This part closes the top of a small toy drone's hub and arms, and keeps board and motors down. Heights are from the frame's open edge, a 36.8 mm round hub with four diagonal arms. These narrow from 8.8 mm at radius 16.4 mm to 6.2 mm at the motors, which sit in 8.3 mm round pods, and end in 6 mm wide noses at radius 40.8 mm.

- Motors: 6 mm cans at radius 32.1 mm, tops at 5.9 mm; propellers turn from 7.5 mm up, beyond radius 14.6 mm. Each motor's two leads come up on the hub's side, through a slit 1.9 mm wide at the open edge.
- Board: top at 2.5 mm, edge at x 15.4 mm beside the charging socket, with 1.1 mm pegs 1 mm higher at radius 17 mm on the diagonals, and a lamp in the middle.
- Screw bosses: tops at 3.6 mm, radius 23 mm on the diagonals, for 1.4 x 5 mm screws.
- Frame tongue at 180°: 4 mm wide, 1.5 mm high, inside the hub's edge.
- Sensor leads enter at 90 and 270°.

A charging plug at x 13, y -4.5 mm pushes the board up with 35 N, its solder points 1.1 and 3.3 mm either side; a landing puts 10 N under one motor. Yearly need: 300,000.

Everything to be held lies below, so I make one open-bottomed ABS moulding with a 0.9 mm wall, 0.8 mm at the thinnest in the hub's dome, and 2° of draft on its sides, and draw every feature straight down. Its arms are channels that close the frame's arms into boxes, which stiffens them for a landing.

Each arm has a collar with a 6.25 mm bore, whose roof stands 0.2 mm over the can and stops it lifting out. A gap in the collar's side, 1.9 mm wide and 2.5 mm high, lets the motor's leads into the arm. The collar's top is at 7.0 mm, half a millimetre under the propeller. Four hollow pins slip over the pegs and press the board onto its posts. Three ribs bear on the board's edge behind the socket, spaced 4.4 mm apart, one in line with the socket's middle and one beyond each end of its row of solder points.

The roof rests on the bosses, with 1.6 mm holes for the screws. A notch fits over the tongue with 0.15 mm of play, so the cover goes on only one way round. Two narrower notches pass the sensor leads, and a 4 mm hole shows the lamp.

The model, in CadQuery:

```python
"""Hub cover, the way up it is fitted. Heights are from the floor under the drone; the brief's zero is at SEAM_Z."""

import math
import cadquery as cq

BELLY_Z = 6.9
SEAM_Z = 14.9                    # the frame's open edge, where the hub cover sits
RIM_Z = 26.2
WALL = 1.0
DRAFT = 1.0
MOTOR_R = 32.1                   # on the diagonals: a square of 45.4
DIAGONALS = (45, 135, 225, 315)
MOTOR_D, MOTOR_L, MOTOR_Z = 6.0, 15.0, 5.8  # 615 coreless motor
CLEAR_D = 1.6
HUB_R = 18.4
ARM_ROOT_W, ARM_END_W, ARM_BLEND = 8.8, 6.2, 4.0
ARM_SCREW_R = 23.0
KEY_W, KEY_T, KEY_H = 4.0, 1.4, 1.5                        # clocks the cover; too wide for its other notches
KEY_ANGLE, KEY_PLAY = 180, 0.15
POD_D = 8.3
SLIT_W = 1.6
SLIT_OUT = 4.3
NOSE_R, NOSE_Z, NOSE_END = 3.0, 14.6, 40.8
SENSOR_SIDES = (90, 270)
GROOVE_W = 1.8
COVER_WALL, ARM_TOP_Z, ARM_ROUND, COVER_DRAFT = 0.9, 19.4, 1.5, 2.0
HUB_DOME = [(14.5, 21.0), (10.6, 21.9)]
HUB_STEPS = [(10.2, 22.5), (6.2, 23.0), (5.8, 23.6)]
LAMP_HOLE_D = 4.0
COLLAR_BORE, COLLAR_HOLE_D = MOTOR_D + 0.25, 4.2
MOTOR_PLAY = 0.2                                           # between can and collar's roof
RIB_BEARING, RIB_PITCH = 1.6, 4.4                          # of the ribs on the board
PIN_D = 2.8                                                # hollow pins that clamp the board
NOTCH_Z = 17.4                                             # way of the sensor leads
BOARD_T = 0.8
BOARD_Z = 16.6
BOARD_WING = (15.4, 7.4)         # x of the board's edge at both sides, and how far in y it runs straight from the middle
BOARD_POST_R = 17.0
BOARD_HOLE_D = 1.3
BOARD_PEG_L = 1.8
BAY_DRAFT = 0.5
LEAD_IN = 0.3
SOCKET_AT = (13.0, -4.5)
BOARD_TOP = BOARD_Z + BOARD_T
MOTOR_TOP = MOTOR_Z + MOTOR_L
COLLAR_ROOF_Z = MOTOR_TOP + MOTOR_PLAY
ARM_ROOF_Z = ARM_TOP_Z - COVER_WALL


def lean(height, angle=DRAFT):
    """How far a drafted wall leans over a height."""
    return height * math.tan(math.radians(angle))


def turned(part, angles=DIAGONALS):
    """Copies of a part that lies along x, turned about the hub's axis."""
    return part.newObject([part.val().moved(cq.Location((0, 0, 0), (0, 0, 1), angle)) for angle in angles])


def star_plan(inset=0.0, leant=0.0):
    """Plan of the hub and its four arms, which end in the pods; leant is how far the walls have leaned in."""
    root, end = HUB_R - 2, MOTOR_R
    # the arms' sides run at a slant, and lean square to themselves
    side = inset + leant * math.hypot(1, (ARM_ROOT_W - ARM_END_W) / 2 / (end - root))
    arm = [(root, side - ARM_ROOT_W / 2), (end, side - ARM_END_W / 2), (end, ARM_END_W / 2 - side),
           (root, ARM_ROOT_W / 2 - side), (root, side - ARM_ROOT_W / 2)]
    plan = cq.Sketch().circle(HUB_R - inset - leant)
    for angle in DIAGONALS:
        plan = plan.polygon(arm, angle)
    # only the corners between hub and arms lie in this box
    corners = cq.selectors.BoxSelector((-root, -root, -1), (root, root, 1))
    return plan.clean().vertices(corners).fillet(ARM_BLEND + inset + leant)


def nose(inset=0.0):
    """The barrel beyond a pod, along x; its upper half belongs to the cover."""
    start, end, r = MOTOR_R, NOSE_END - inset, NOSE_R - inset
    return (
        cq.Workplane("YZ", origin=(start, 0, NOSE_Z))
        .circle(r)
        .extrude(end - start)
        .faces(">X")
        .edges()
        .fillet(0.4)
    )


def cover_key(play=0.0):
    """Along x: a rib up the belly's wall that ends in a tongue; with play, the tongue's notch in the cover's skirt."""
    foot = BELLY_Z + WALL / 2
    return (
        cq.Workplane("XY", origin=(HUB_R, 0, foot))
        .rect(2 * (KEY_T + play), KEY_W + 2 * play)
        .extrude(SEAM_Z + KEY_H + play - foot, taper=BAY_DRAFT)
        .faces(">Z")
        .edges("|X")
        .chamfer(LEAD_IN)
    )


def cover_body(inset):
    """Hub, arms and noses of the cover as one solid, that far inside their outer faces."""
    top = ARM_TOP_Z - inset
    height = top - SEAM_Z
    sunk = lambda points: [(r - inset * (r < HUB_DOME[0][0]), z - inset * 1.05) for r, z in points]
    edge = (HUB_R - ARM_ROUND - 0.3 - inset / 2, top)
    upper_plan = star_plan(inset, lean(height, COVER_DRAFT)).moved(cq.Location((0, 0, height)))
    body = (
        cq.Workplane("XY", origin=(0, 0, SEAM_Z))
        .placeSketch(star_plan(inset), upper_plan)
        .loft(ruled=True)
        .faces(">Z")
        .edges()
        .fillet(ARM_ROUND - inset)
    )
    steps = sunk(HUB_STEPS)
    dome = (
        cq.Workplane("XZ")
        .moveTo(*edge)
        .threePointArc(*sunk(HUB_DOME))
        .polyline([*steps, (0, steps[-1][1]), (0, top)], includeCurrent=True)
        .close()
        .revolve(360, (0, 0, 0), (0, 1, 0))
    )
    below = cq.Workplane("XY", origin=(0, 0, SEAM_Z)).circle(NOSE_END + 5).extrude(-2 * NOSE_R)
    return (
        body.union(dome)
        .union(turned(nose(inset * WALL / COVER_WALL)))   # as thick as their lower halves
        .cut(below)
    )


def cover_notches():
    """Ways for the rim sensors' leads through the cover's skirt, and the notch for the frame's key."""
    lead_way = cq.Workplane("XY", origin=(HUB_R - 2, 0, SEAM_Z)).box(
        2.5, GROOVE_W + 0.6, NOTCH_Z - SEAM_Z, centered=(False, True, False))
    return turned(lead_way, SENSOR_SIDES).add(turned(cover_key(KEY_PLAY), [KEY_ANGLE]))


def socket_ribs():
    """Back the board's edge at the middle and both ends of the socket, against the push of the plug."""
    return (
        cq.Workplane("XY", origin=(BOARD_WING[0] - RIB_BEARING, SOCKET_AT[1], BOARD_TOP))
        .pushPoints([(0, -RIB_PITCH), (0, 0), (0, RIB_PITCH)])
        .rect(HUB_R - BOARD_WING[0] + RIB_BEARING, COVER_WALL, centered=(False, True))
        .extrude(HUB_DOME[-1][1] - BOARD_TOP, taper=-DRAFT)
        .intersect(cover_body(COVER_WALL / 2))
    )


def make_hub_cover():
    collar_top, bore = COLLAR_ROOF_Z + COVER_WALL, COLLAR_BORE / 2
    top_out = (POD_D / 2 - lean(collar_top - SEAM_Z, 0.6), collar_top)
    # caps the can, so that thrust can't lift it out of the pod
    collar = (
        cq.Workplane("XZ")
        .polyline([(bore + 0.05, SEAM_Z + 2 * LEAD_IN), (bore + LEAD_IN, SEAM_Z), (POD_D / 2, SEAM_Z), top_out,
                   (COLLAR_HOLE_D / 2, collar_top), (COLLAR_HOLE_D / 2, COLLAR_ROOF_Z), (bore - 0.02, COLLAR_ROOF_Z)])
        .close()
        .revolve(360, (0, 0, 0), (0, 1, 0))
        .faces(">Z")
        .edges(cq.selectors.RadiusNthSelector(-1))
        .fillet(0.7)
    )
    slit = cq.Workplane("XY", origin=(-SLIT_OUT, 0, SEAM_Z)).box(
        SLIT_OUT, SLIT_W + 0.3, 2.5, centered=(False, True, False))
    collar = collar.cut(slit).translate((MOTOR_R, 0, 0))

    can = cq.Workplane("XY", origin=(MOTOR_R, 0, 0)).circle(bore + COVER_WALL / 2).extrude(RIM_Z)
    cover = (
        cover_body(0)
        .cut(cover_body(COVER_WALL))
        .cut(turned(can))
        .union(turned(collar))
        .cut(cover_notches())
        .cut(cq.Workplane("XY").circle(LAMP_HOLE_D / 2).extrude(RIM_Z))
    )

    # holes for the screws, which go down into the frame's bosses
    screw_hole = cq.Workplane("XY", origin=(ARM_SCREW_R, 0, ARM_ROOF_Z)).circle(CLEAR_D / 2).extrude(COVER_WALL)
    cover = cover.cut(turned(screw_hole))

    # four pins slip over the frame's pegs and clamp the board on its posts; three ribs back the socket
    foot = cq.Vector(BOARD_POST_R, 0, BOARD_TOP)
    pin = cq.Workplane(obj=cq.Solid.makeCone(PIN_D / 2, PIN_D / 2 + 0.03, ARM_TOP_Z - 0.3 - BOARD_TOP, foot))
    peg_hole = cq.Workplane(obj=cq.Solid.makeCone(
        BOARD_HOLE_D / 2 + 0.02, BOARD_HOLE_D / 2, BOARD_PEG_L - BOARD_T + 0.15, foot))
    return cover.union(socket_ribs()).union(turned(pin)).cut(turned(peg_hole))


result = make_hub_cover()
```
